- The idle side of a powered prosthetic elbow: it supports the forearm on a fixed stub and ends the joint's travel.
- Measured from the elbow axis and the joint's mid-plane.
- Stub: 9.96 mm in diameter, out to 36, with a bronze bush of 10 bore, 14.04 outside and 3.5 long.
- Fixed end cap at 32.3. A notch in it, radius 7 to 15 with its floor at 29.7, lets a stop 5 mm wide swing 134°. A rubber pin, 1.5 x 5.7, is to soften the blow.
- Forearm frame: flat wall at 33, M4 threads at 53, 64 and 75 toward the wrist, 4 behind the axis.
- An 8 mm angle sensor sits over the stub's end; its leads must reach the inside of the frame.
- Loads: 230 N across the stub; the motor can drive the stop with 18 Nm.
- A snap-on cover, 25.8 inside, hooks at 34.6.
- Sweat; 150 a year.

The stop is a lug on the inner face, 5 mm wide, between radii of 8.2 and 13.1 mm, and it reaches in to 30 mm, clear of the notch's floor by 0.3. At a radius of 10.7 mm the motor presses on it with 18 / 0.0107 = 1.7 kN, which bends its root to about 150 MPa.

Milling lug and arm from one piece of 42CrMo4 avoids a joint there. Nickel plating keeps sweat off. The rubber pin goes through a cross hole in the lug and stands out 0.35 mm on each side, so it touches first.

The plate is 3.6 mm thick, which covers the bush's full length in a 14 mm bore. The stop brings 18 Nm to the screws, and the 230 N on the stub, 64 mm from the middle screw, another 15. Together, 33 Nm over the 22 mm between the outer screws is 1.5 kN each, or 1.6 with their share of the 230 N. That shears an M4 core of 7.7 mm² at about 200 MPa, where class 8.8 yields near 370, so three countersunk M4 screws of that class suffice. A 6 mm slot passes the sensor's leads; a step behind the eye takes the cover's hooks.

The model, in CadQuery:

```python
"""Inner side arm."""

import cadquery as cq

CLEAR = {2: 2.4, 2.5: 2.9, 3: 3.4, 4: 4.5}


def sunk(body, points, m, top):
    """Clearance hole with the seat of an ISO 10642 head."""
    plane = cq.Workplane("XY", origin=(0, 0, top))
    return body.copyWorkplane(plane).pushPoints(points).cskHole(CLEAR[m], 2.24 * m, 90)


ARM_IN = 33
ARM_OUT = 36.6
ARM_BUSH_D = 14
STOP_R = (8.2, 13.1)
STOP_W = 5
STOP_END = 30
PAD_HOLE_D = 1.5
OUTER_ARM_SCREWS = [(-4, 64), (-4, 75)]
INNER_ARM_SCREWS, INNER_ARM_END = [(-4, 53), *OUTER_ARM_SCREWS], 81
ARM_EYE_R, ARM_WINDOW = 11.5, (0, 31.9, 26.2, 6)  # the sensor's leads pass the window
REBATE_R, REBATE = 10.8, 1.6  # behind each eye, for the barbs of its cover

# X to the front, Y to the wrist, Z along the elbow's axis.
inner_face = cq.Workplane("XY", origin=(0, 0, ARM_IN))
thickness = ARM_OUT - ARM_IN

arm = (
    inner_face
    .polyline([(7.5, 0), (7.5, 46), (4, INNER_ARM_END), (-11, INNER_ARM_END), (-11, 46), (-8.5, 30), (-8.5, 0)])
    .close()
    .extrude(thickness)
    .edges("|Z and >Y")
    .fillet(4)
    .union(inner_face.circle(ARM_EYE_R).extrude(thickness))
    .edges("|Z")
    .edges(cq.selectors.BoxSelector((-10, 5, ARM_IN), (10, 10, ARM_OUT)))
    .fillet(3.2)
)
window = inner_face.center(*ARM_WINDOW[:2]).slot2D(*ARM_WINDOW[2:], 90).extrude(thickness)
arm = arm.cut(window)

rebate = (
    inner_face
    .center(0, -2.5)
    .rect(26, 21)
    .extrude(REBATE)
    .cut(inner_face.center(0, (30 - REBATE_R) / 2).slot2D(30 + REBATE_R, 2 * REBATE_R, 90).extrude(REBATE))
)
arm = arm.cut(rebate)

lug = (
    cq.Workplane("XY", origin=(0, 0, STOP_END))
    .center(0, sum(STOP_R) / 2)
    .rect(STOP_W, STOP_R[1] - STOP_R[0])
    .extrude(ARM_IN - STOP_END)
    .intersect(cq.Workplane("XY").circle(STOP_R[1] - 0.01).extrude(40))
)
eye = cq.Workplane("XY").circle(ARM_BUSH_D / 2).extrude(40)
arm = arm.union(lug).cut(eye)

arm = sunk(arm, INNER_ARM_SCREWS, 4, ARM_OUT)
pad_hole = (
    cq.Workplane("YZ", origin=(-STOP_W / 2, 10.7, STOP_END + 1.4))
    .circle(PAD_HOLE_D / 2)
    .extrude(STOP_W)
)

result = arm.cut(pad_hole)
```
